Each end of a magnet rotor's core needs a plate that clamps the laminations and anchors the glass bandage wound over the magnets. z runs outward from the core's end face.

- Core 42.4 mm across, magnets 48.4 mm outside
- Shaft 22.02 mm; a 27 mm shaft collar may bear on the plate at z 3
- Three M3 tie rods on a 34 mm circle, ending at z 6.5, with nuts 5.5 across flats bearing at z 3
- Bandage 0.3 mm thick; its end must dive under a steel ring of 47 mm bore that covers z 2.8 to 7 and is shrunk on by 0.05 mm, its lip resting on the plate's end
- Stator bore 50 mm, which the rotor passes through

The rotor turns at 4,000 rpm and is balanced with putty, which needs a place that holds it against spin. We use 3,000 plates a year.

The plate covers the magnets' ends, so it must not be magnetic, or it would short part of their flux. Aluminium 6061-T6, turned from bar and parted off, does that and is light.

A 3 mm web takes the tie rods and meets the shaft collar. Outside it the plate is hollowed to 43 mm, up to its full 7 mm length. The nuts and rod ends disappear in there, and the rim holds balancing putty against the spin.

The outside leads the bandage. It starts at the magnets' 48.4 mm, then ramps down between z 1 and 2 to 46.4 mm. The 0.3 mm of glass all round brings that to 47 mm, the ring's bore. Near the end the plate rises to 47.05 mm, and this narrow land grips the ring.

The bore has 0.04 mm of play on the shaft, so the plate never fights the laminations' fit.

The model, in CadQuery:

```python
"""End plate."""

import cadquery as cq

LEAD_IN = 0.5
STATOR_BORE = 50
AIR_GAP = 0.5
BANDAGE_T = 0.3
ROTOR_D = STATOR_BORE - 2 * AIR_GAP
MAGNET_D = ROTOR_D - 2 * BANDAGE_T
CORE_BORE, CORE_PRESS = 22, 0.02
TIE_RODS = 3
TIE_PCD = 34
TIE_HOLE = 3.1
END_PLATE_L, END_PLATE_WEB, END_PLATE_HOLLOW = 7, 3, 43
END_PLATE_RAMP, END_PLATE_LAND, END_PLATE_PLAY = (1, 2), 1.5, 0.04
RING_BORE = 47
RING_SHRINK = 0.05
BANDAGE_SEAT_D = RING_BORE - 2 * BANDAGE_T


def half_section(points):
    """The section to revolve about z, through (diameter, z)."""
    return cq.Workplane("XZ").polyline([(d / 2, z) for d, z in points]).close()


def step_down(d, z, edge=LEAD_IN):
    return [(d, z - edge), (d - 2 * edge, z)]


CORE_SEAT_D = CORE_BORE + CORE_PRESS
END_PLATE_BORE = CORE_SEAT_D + END_PLATE_PLAY
LAND_D, LAND_FROM = RING_BORE + RING_SHRINK, END_PLATE_L - END_PLATE_LAND
BANDAGE_SEAT = [(MAGNET_D, END_PLATE_RAMP[0]), (BANDAGE_SEAT_D, END_PLATE_RAMP[1]), (BANDAGE_SEAT_D, LAND_FROM)]
END_PLATE_OUTSIDE = [(MAGNET_D, 0), *BANDAGE_SEAT, (LAND_D, LAND_FROM + BANDAGE_T * 2), *step_down(LAND_D, END_PLATE_L, 0.3)]
END_PLATE_INSIDE = [(END_PLATE_HOLLOW, END_PLATE_L), (END_PLATE_HOLLOW, END_PLATE_WEB), (END_PLATE_BORE + 0.6, END_PLATE_WEB), (END_PLATE_BORE, END_PLATE_WEB - 0.3), (END_PLATE_BORE, 0)]

plate = (
    half_section(END_PLATE_OUTSIDE + END_PLATE_INSIDE)
    .revolve(360, (0, 0, 0), (0, 1, 0))
    .copyWorkplane(cq.Workplane("XY", origin=(0, 0, END_PLATE_L)))
    .polarArray(TIE_PCD / 2, 0, 360, TIE_RODS)
    .hole(TIE_HOLE)
)

result = plate
```
